Two successive stages of a toy's gearbox should use the same gear, to save a tool. Each stage slows the drive 10:3 between one shaft and the next.
- Teeth: module 0.5, 20 degrees.
- It turns freely on a fixed 2 mm steel pin. Datum: z along the pin, from the gear's rear face.
- It is driven by a 12-tooth pinion with a profile shift of +0.3, at a centre distance of 12.92 mm. In both places that pinion covers z = 0 to 2.4.
- It drives a wheel 2 mm wide with a shift of -0.3. In the first place the wheel has 40 teeth, 12.92 mm away, at z = 5.7 to 7.7. In the second it has 48 teeth, 14.92 mm away, at z = 6.2 to 8.2.
- The housing's bosses leave z = -0.2 to 8.7.
- The tooth force on the driven wheel is up to 6.5 N, at 192 rpm; the first place runs at 640 rpm.
- The gearbox is greased once. 400,000 gears a year.

A 12-tooth driver and a ratio of 10:3 call for a 40-tooth wheel. It is 2 mm wide and carries a 12-tooth pinion on the same bore. The pinion runs on to z = 8.5, so it covers the next wheel in both places, and one tool serves two stages.

Twelve standard teeth would be undercut at the root. A shift of +0.3 avoids that, and the wheel's -0.3 keeps the centre distance unchanged. At 6.5 N over a 2 mm face, with a form factor of 0.3, the root stress is 6.5 / (2 × 0.5 × 0.3) = 22 MPa.

Acetal suits that stress and runs on a steel pin with little grease. Injection moulding forms both rows of teeth and the bore in one shot. The bore is 2.12 mm, with a lead-in for the pin. The wheel's web is thinned by 0.6 mm between hub and rim, which lessens the plastic there.

The model, in build123d:

```python
"""Compound gear."""

import math
from build123d import *

DRAFT = 0.6


def polar(r, angle, about=(0, 0)):
    return (about[0] + r * math.cos(math.radians(angle)), about[1] + r * math.sin(math.radians(angle)))


MODULE = 0.5
SHIFT = 0.3
THINNED = 0.06
SHAFT_D = 2
Z_PINION = 12
Z_WHEEL = 40
WHEEL_W = 2
COMPOUND_L = 8.5
DISH = 0.6


def taper(length, draft=DRAFT):
    return abs(length) * math.tan(math.radians(draft))


def post(at, root, tip, d, draft=DRAFT):
    """A boss or a core pin along z, d across at its tip."""
    place = Plane((*at, tip), z_dir=(0, 0, root - tip))
    return Solid.make_cone(d / 2, d / 2 + taper(root - tip, draft), abs(root - tip), place) if draft else Solid.make_cylinder(d / 2, abs(root - tip), place)


def hole(at, z0, z1, d):
    return post(at, z0, z1, d, 0)


def half_tooth(teeth, module, shift, r, thinned=THINNED):
    """Half the angle that an involute tooth of 20 degrees covers at a radius."""
    involute = lambda a: math.tan(a) - a
    pressure, pitch_r = math.radians(20), module * teeth / 2
    thickness = module * (math.pi / 2 + 2 * shift * math.tan(pressure)) - thinned
    return math.degrees(thickness / (2 * pitch_r) + involute(pressure) - involute(math.acos(min(1, pitch_r * math.cos(pressure) / r))))


def toothed(teeth, shift, module=MODULE):
    """A spur gear's face, with a tooth on +x."""
    pitch_r = module * teeth / 2
    tip, root = pitch_r + module * (0.95 + shift), pitch_r - module * (1.25 - shift)
    start, edges = max(root, pitch_r * math.cos(math.radians(20))), []
    for k in range(teeth):
        spot = lambda r, way, k=k: polar(r, 360 * k / teeth + way * half_tooth(teeth, module, shift, r))
        for way in (-1, 1):
            edges.append(Edge.make_three_point_arc(spot(start, way), spot((start + tip) / 2, way), spot(tip, way)))
            if start > root:
                edges.append(Edge.make_line(spot(root, way), spot(start, way)))
        edges += [Edge.make_line(spot(tip, -1), spot(tip, 1)), Edge.make_line(spot(root, 1), spot(root, -1, k + 1))]
    return Face(Wire(edges))


def spur(teeth, shift, z0, z1, module=MODULE):
    return Solid.extrude(toothed(teeth, shift, module).moved(Pos(0, 0, z0)), (0, 0, z1 - z0))


def lead_in(at, z, way, d):
    """A chamfer in a bore's mouth; way points out of it."""
    return Solid.make_cone(d / 2 + 0.3, d / 2 - 0.1, 0.4, Plane((*at, z), z_dir=(0, 0, -way)))


O = (0, 0)
FREE_BORE = SHAFT_D + 0.12


def bored(z0, z1, d):
    """A gear's bore with its lead-in at the lower end."""
    return [hole(O, z0, z1, d), lead_in(O, z0, -1, d)]


def dished(teeth, z):
    """A wheel's web is thinner than its rim and hub."""
    return hole(O, z, z + DISH, MODULE * teeth - 5).cut(hole(O, z, z + DISH, 6.6))


with BuildPart() as part:
    add(spur(Z_WHEEL, -SHIFT, 0, WHEEL_W))
    add(spur(Z_PINION, SHIFT, WHEEL_W, COMPOUND_L))
    add([dished(Z_WHEEL, 0), *bored(0, COMPOUND_L, FREE_BORE)], mode=Mode.SUBTRACT)

result = part.part
```
